We need grip and some cushioning on the heel of a treadmill prosthesis. The heel is a plastic cylinder of 11.8 mm radius, 40 mm wide. Take its centre as datum. A leaf spring leaves it forwards and upwards at 27 degrees; 11.8 mm ahead of the centre the leaf's underside is 3.5 mm up. Below the leaf the cylinder is cut away at the front for two nuts, which should be covered in use.

Behind the heel a moving crossbar comes down to 8 mm above the centre, 15 mm back, and mustn't touch the rubber: it comes to rest on the bare plastic, 6.5 mm back. The heel lands with up to 850 N, first at the rear and then underneath. Five a year, renewed when worn.

The heel lands at the rear and rolls underneath, so that is where the rubber is bonded: 108 degrees of the cylinder. I use a strip of sole rubber 5 mm thick and 42 wide. Cured rubber bent warm would spring back, so the strip is laid uncured over a form, vulcanised there and trimmed. It then lies on the curve without pulling at the glue.

At the front the strip leaves the cylinder, runs on flat, turns up on a 5 mm radius and runs straight up for another 8 mm. That closes the nut pocket, and its end stays 1.4 mm below the leaf.

The rear end runs straight for its last 1.5 mm and is cut square, since a feathered edge would lift first. Its outer corner is 4.4 mm above the centre, over 3 mm under the crossbar. It is that low because of the bent leaf, which tips the heel by 9 degrees or more with the whole weight on it. An arc that started at 158 degrees would put the corner 7.7 mm above the centre, and the crossbar would then meet the rubber 1 to 2 mm before the plastic. So the arc starts at 170 degrees (`WRAP_FROM`). On the tipped heel that holds the corner about 3 mm lower, which leaves it 3 - 2 = 1 mm clear, or more; the 108 degrees of bond still cover the rear and the underside.

The model, in CadQuery:

```python
"""Heel tread."""

import math
import cadquery as cq

TREAD_T = 5
HEEL_W = 40
HEEL_R = 11.8
WRAP_TO, WRAP_CORNER_R, WRAP_END_L = 278, 5, 8
WRAP_FROM, WRAP_LEAD = 170, 1.5  # the tread ends square, low enough to clear the crossbar when the leaf is bent, and not in a feather edge
HEEL_TREAD_W = HEEL_W + 2

WRAP_FLAT = (HEEL_R - WRAP_CORNER_R) * math.tan(math.radians(360 - WRAP_TO) / 2)


def polar(r, angle, center=(0, 0)):
    a = math.radians(angle)
    return (center[0] + r * math.cos(a), center[1] + r * math.sin(a))


def heel_sole(t=0):
    """Points of the tread's face at depth t in the side view, from its rear end to the front; only the first arc is glued to the heel."""
    wrap_r, corner_r = HEEL_R + t, WRAP_CORNER_R + t
    corner = (HEEL_R - WRAP_CORNER_R, -WRAP_FLAT)
    wrap_start = polar(wrap_r, WRAP_FROM)
    return [
        polar(WRAP_LEAD, WRAP_FROM - 90, wrap_start),
        wrap_start,
        polar(wrap_r, (WRAP_FROM + WRAP_TO) / 2),
        polar(wrap_r, WRAP_TO),
        polar(corner_r, WRAP_TO, corner),
        polar(corner_r, (WRAP_TO + 360) / 2, corner),
        polar(corner_r, 360, corner),
        (corner[0] + corner_r, corner[1] + WRAP_END_L),
    ]


line = heel_sole()
outer = heel_sole(TREAD_T)
width = HEEL_TREAD_W

strip = (
    cq.Workplane("XZ")
    .moveTo(*line[0])
    .lineTo(*line[1])
    .threePointArc(line[2], line[3])
    .lineTo(*line[4])
    .threePointArc(line[5], line[6])
    .lineTo(*line[7])
    .lineTo(*outer[7])
    .lineTo(*outer[6])
    .threePointArc(outer[5], outer[4])
    .lineTo(*outer[3])
    .threePointArc(outer[2], outer[1])
    .lineTo(*outer[0])
    .close()
    .extrude(width / 2, both=True)
)

result = strip
```
